- Gives an artificial thumb a tip that grips smooth objects against the fingers.
- Datum: the thumb's bending axis; s runs along the thumb, n toward its gripping side.
- The outside continues the thumb's skin. Half width and gripping side are 10.5 and 0.4 mm at s = 46, 10.4 and 4.9 mm at s = 58, 9.8 and 6.2 mm at s = 64, 8.2 and 5.4 mm at s = 70. The thumb ends at s = 77.1 mm.
- A hard back shell borders the part along a straight seam from s = 57, n = -7.55 mm, rising 0.35 mm per mm toward the tip.
- Under it lies a nylon shell, which will be cut to suit the part's inside.
- Load: 10.8 N in a pinch, up to 29 N when knocked.
- Skin grease and household dirt; 200 a year.

A pinch needs friction and some give, but the thumb must still feel firm. I make the tip a thin rubber cap on the nylon shell instead of a solid rubber end, which would bend away under 29 N.

Nitrile rubber stands up to skin grease. The wall is 1.6 mm. At the very end it is 3.6 mm, because the shell under it stops flat at s = 73.5 mm.

The cap covers the gripping side from about s = 47 mm and runs round the sides to the back shell's seam. Its edge toward the palm slopes across the thumb, from the gripping side down to the seam's start at s = 57 mm.

It is open toward the back, so a simple two-part mould with a core forms it, parted along the rim, where any flash is hidden in the joint. It is bonded to the shell.

CAD program (CadQuery, mm):

```python
"""Thumb tip."""

import math
import cadquery as cq

THUMB_ROWS = [(14.7, 11, -21.8, 1.2), (22, 11, -21.7, 1.1), (34, 10.8, -21.3, 0.8), (46, 10.5, -20.7, 0.4), (53, 10.5, -20.3, 2.6), (58, 10.4, -17.4, 4.9),
              (64, 9.8, -11.8, 6.2), (70, 8.2, -7.2, 5.4), (74, 5.8, -4.2, 3.8), (76.3, 3.2, -2.4, 2), (77.1, 1, -1, 0.4)]
THUMB_FULLNESS = 2.3
THUMB_TIP_T = 1.6
THUMB_SEAM = [(0, -10), (50, -10, 24), (90, 4)]
THUMB_TIP_EDGE = [(38, 7), (57, -7.55)]


def polar(r, degrees):
    return r * math.cos(math.radians(degrees)), r * math.sin(math.radians(degrees))


def loop(x, points):
    edge = cq.Edge.makeSpline([cq.Vector(x, y, z) for y, z in points], periodic=True, parameters=list(range(len(points) + 1)))
    return cq.Wire.assembleEdges([edge])


def oval(x, half, low, high, full, count=20):
    """A section 2 x half wide from low to high; fullness 2 is an ellipse, 5 nearly square."""
    widest = (low + high) / 2
    fine = []
    for k in range(721):
        c, s = polar(1, 90 + k / 2)
        reach = high - widest if s > 0 else widest - low
        r = (abs(c) ** full + abs(s) ** full) ** (-1 / full)
        fine.append((half * r * c, widest + reach * r * s))
    run = [0]
    for a, b in zip(fine, fine[1:]):
        run.append(run[-1] + math.dist(a, b))
    points = []
    i = 0
    for s in (run[-1] * k / count for k in range(count)):
        while run[i + 1] <= s:
            i += 1
        t = (s - run[i]) / (run[i + 1] - run[i])
        points.append(tuple(a + (b - a) * t for a, b in zip(fine[i], fine[i + 1])))
    return loop(x, points)


def even(rows, count):
    """Rows at even steps, on curves that pass through the given ones and never overshoot them."""
    steps = [math.hypot(b[0] - a[0], max(abs(v - u) for u, v in zip(a[1:4], b[1:4]))) for a, b in zip(rows, rows[1:])]
    rates = [[(v - u) / h for u, v in zip(a, b)] for a, b, h in zip(rows, rows[1:], steps)]
    slopes = [rates[0], *([2 * p * q / (p + q) if p * q > 0 else 0 for p, q in zip(a, b)] for a, b in zip(rates, rates[1:])), rates[-1]]
    out = []
    for i in range(count):
        s, k = i * sum(steps) / (count - 1), 0
        while k < len(steps) - 1 and s > steps[k]:
            s, k = s - steps[k], k + 1
        t, h = s / steps[k], steps[k]
        out.append([(1 + 2 * t) * (1 - t) ** 2 * a + t * (1 - t) ** 2 * h * p + t * t * (3 - 2 * t) * b + t * t * (t - 1) * h * q
                    for a, b, p, q in zip(rows[k], rows[k + 1], slopes[k], slopes[k + 1])])
    return out


def inset(rows, wall):
    """The rows of an open-ended body a wall further in."""
    out = []
    for k, row in enumerate(rows):
        a, b = rows[max(k - 1, 0)], rows[min(k + 1, len(rows) - 1)]
        thick = [wall * math.hypot(1, (b[i] - a[i]) / (b[0] - a[0])) for i in (1, 2, 3)]
        out.append((row[0], row[1] - thick[0], row[2] + thick[1], row[3] - thick[2]))
    return out


def thumb_body(wall=0.0):
    rows = THUMB_ROWS
    if wall > 0:
        rows = inset(THUMB_ROWS[:-3], wall)
        end, _, low, high = THUMB_ROWS[-3]
        rows = [(rows[0][0] - 1, *rows[0][1:]), *rows[1:], (end - 0.5, 3.6, low + 2.2, high - 2.2)]
    sections = [oval(s, *sizes, THUMB_FULLNESS) for s, *sizes in even(rows, 34)]
    return cq.Workplane(obj=cq.Solid.makeLoft(sections))


FAR = 60  # reaches past the thumb's width and depth


def thumb_tip_zone():
    line = [*THUMB_TIP_EDGE, THUMB_SEAM[-1]]
    return (
        cq.Workplane("XZ")
        .polyline([*line, (line[-1][0], FAR), (line[0][0], FAR)])
        .close()
        .extrude(FAR / 2, both=True)
    )


result = thumb_body().intersect(thumb_tip_zone()).cut(thumb_body(THUMB_TIP_T))
```
